Two aluminium cross tubes hold the hulls of a small catamaran together. This part joins a tube's end to the side of a hull.

Datum: the middle of four M8 screw positions in the hull's side, at ±14 mm across and ±35 mm up and down.
- The tube is 38.1 mm square. Its centre lies 104 mm above the datum, and its end is cut to suit the hull side, which leans 1.5 degrees.
- A gasket 58 × 96 mm lies between hull and part, centred on the datum; steel sleeves carry the clamping load at each screw.
- One screw may be replaced by a towing eye with a 20 mm collar.
- Worst load: 42 N m, bending the part out of its own plane between tube and screws.
- Salt water and spray. 80 a year.

The tube sits above the screws, so this is a flat plate in bending. It is laser cut from 9.53 mm 5052-H32, a weldable marine alloy, and the tube is welded on.

Thickness follows from the weld, where the alloy softens to a yield of about 65 MPa. At 58 wide, 42,000 / (58 × 9.53² / 6) = 48 MPa. A 6.35 plate would reach 108 and fail. Through the upper pair of holes only 40 mm of width is left and stress rises to 69 MPa, but that is 50 mm below the tube, where the sheet keeps its full temper.

The plate matches the gasket's 58 width and lower edge, and rises to 127 above the datum. That leaves a ledge for the weld of 10 mm beside the tube and 4 over it. The 9 mm holes are drilled after cutting. Corners are rounded to 6.

CAD program (CadQuery, mm):

```python
"""Foot plate."""

import cadquery as cq


def grid(xs, ys):
    return [(x, y) for x in xs for y in ys]


STOUT = 9.53
CLEAR = {3: 3.4, 4: 4.5, 5: 5.5, 6: 6.6, 8: 9}  # ISO 273, medium
BULKHEAD_T = 9
FOOT = (58, 96)
CLEAT = (19.05, 110, 22.225)
CLEAT_HOLES = (-35, 35)
CLEAT_X = (BULKHEAD_T + CLEAT[0]) / 2
FOOT_BOLTS = grid((-CLEAT_X, CLEAT_X), CLEAT_HOLES)
FOOT_PLATE_TOP = 127

result = (
    cq.Workplane("XY")
    .moveTo(0, (FOOT_PLATE_TOP - FOOT[1] / 2) / 2)
    .rect(FOOT[0], FOOT_PLATE_TOP + FOOT[1] / 2)
    .extrude(STOUT)
    .edges("|Z")
    .fillet(6)
    .cut(cq.Workplane("XY").pushPoints(FOOT_BOLTS).circle(CLEAR[8] / 2).extrude(STOUT))
)
```
